- Closes the front of a small air cylinder, holds its membrane and receives an air nozzle.
- Datum: front end of cylinder and sleeve, which are flush; x forward. Cylinder bore 9.5 mm, sleeve 12 outside.
- Membrane: bead 2 mm long, 7 mm bore, 9.5 outside, leading into a skirt of 8.5 mm inside diameter. The moving crown comes forward to x = −13.25.
- A 2 × 12 mm pin crosses sleeve and cylinder at x = −3.5, 2.8 mm below the axis.
- Nozzle: tapers from 3.8 to 2 mm over 10 mm, then a 2 mm nose 4 mm long. It must sit straight and airtight.
- Air up to 90 kPa, which pushes the whole cap off with 4.2 N.
- 100 a year.

Everything but the pin is round about one axis, so I turn it from polypropylene rod.

A 9.4 mm pilot, 7 mm long, centres it in the cylinder, and a 12 mm collar butts on the front. Behind the pilot a 7.5 mm groove leaves the bead 1 mm of its 1.25 mm thickness, a squeeze of a fifth. An 8.4 mm lip keeps the bead in and fits inside the skirt. The lip ends at x = −12, so the crown stays 1.25 mm away.

The air way is 2 mm from the rear and 1.9 farther forward, where it grips the nozzle's 2 mm nose. A 3.8 mm socket, 10 mm deep, holds the nozzle's wide end, so it is held at two places. The pin's seat is reamed to 1.98 and passes 0.8 mm below the air way.

The part in CadQuery (millimetres):

```python
"""Piston cap. Its pilot is pinned in barrel and sleeve; its groove locks the membrane's bead and squeezes it by a fifth."""

import cadquery as cq

SLEEVE_D = 12
SLEEVE_L = 88
LEAD_IN = 0.5
CAP_PIN_X = 84.5
CAP_PIN_Z = -2.8
PIN_SEAT_D = 1.98
CAP_PILOT_D, CAP_PILOT_L, CAP_GROOVE_D, CAP_GROOVE_L, CAP_LIP_D, CAP_LIP_L = 9.4, 7, 7.5, 3, 8.4, 2
CAP_SPIGOT_L = CAP_PILOT_L + CAP_GROOVE_L + CAP_LIP_L
CAP_COLLAR_D, CAP_COLLAR_L, CAP_BODY_D, CAP_NOSE_D, CAP_NOSE_L, CAP_L = 12, 4, 7.5, 5.5, 6, 25
CAP_BORE, CAP_WAY_D, CAP_WAY_L, DRILL_POINT = 1.9, 2, 21, 0.3
BARREL_LEAD_IN = 0.3
TIP_NECK_D = 3.8
TIP_SOCKET_L = 10


def turned(outline):
    """A face to revolve about X, from (x, diameter) corners."""
    return cq.Workplane("XY").polyline([(x, d / 2) for x, d in outline]).close()


CAP_LIP = [(-CAP_SPIGOT_L, CAP_LIP_D - 2 * LEAD_IN), (LEAD_IN - CAP_SPIGOT_L, CAP_LIP_D), (CAP_LIP_L - CAP_SPIGOT_L, CAP_LIP_D)]
CAP_PILOT = [(-CAP_PILOT_L, CAP_PILOT_D - 2 * BARREL_LEAD_IN), (BARREL_LEAD_IN - CAP_PILOT_L, CAP_PILOT_D), (0, CAP_PILOT_D)]
CAP_FRONT = [(CAP_COLLAR_L, CAP_COLLAR_D), (2 * CAP_COLLAR_L, CAP_BODY_D), (CAP_L - CAP_NOSE_L, CAP_BODY_D), (CAP_L, CAP_NOSE_D)]

way_end, socket_end = CAP_WAY_L - CAP_SPIGOT_L, CAP_L - TIP_SOCKET_L
part = turned([*CAP_LIP, (CAP_LIP_L - CAP_SPIGOT_L, CAP_GROOVE_D), (-CAP_PILOT_L, CAP_GROOVE_D), *CAP_PILOT, (0, CAP_COLLAR_D), *CAP_FRONT,
               (CAP_L, TIP_NECK_D), (socket_end, TIP_NECK_D), (socket_end - DRILL_POINT * (TIP_NECK_D - CAP_BORE), CAP_BORE),
               (way_end + DRILL_POINT * (CAP_WAY_D - CAP_BORE), CAP_BORE), (way_end, CAP_WAY_D), (-CAP_SPIGOT_L, CAP_WAY_D)]
              ).revolve(360, (0, 0, 0), (1, 0, 0))
pin_seat = (
    cq.Workplane("XZ")
    .center(CAP_PIN_X - SLEEVE_L, CAP_PIN_Z)
    .circle(PIN_SEAT_D / 2)
    .extrude(SLEEVE_D / 2, both=True)
)

result = part.cut(pin_seat)
```
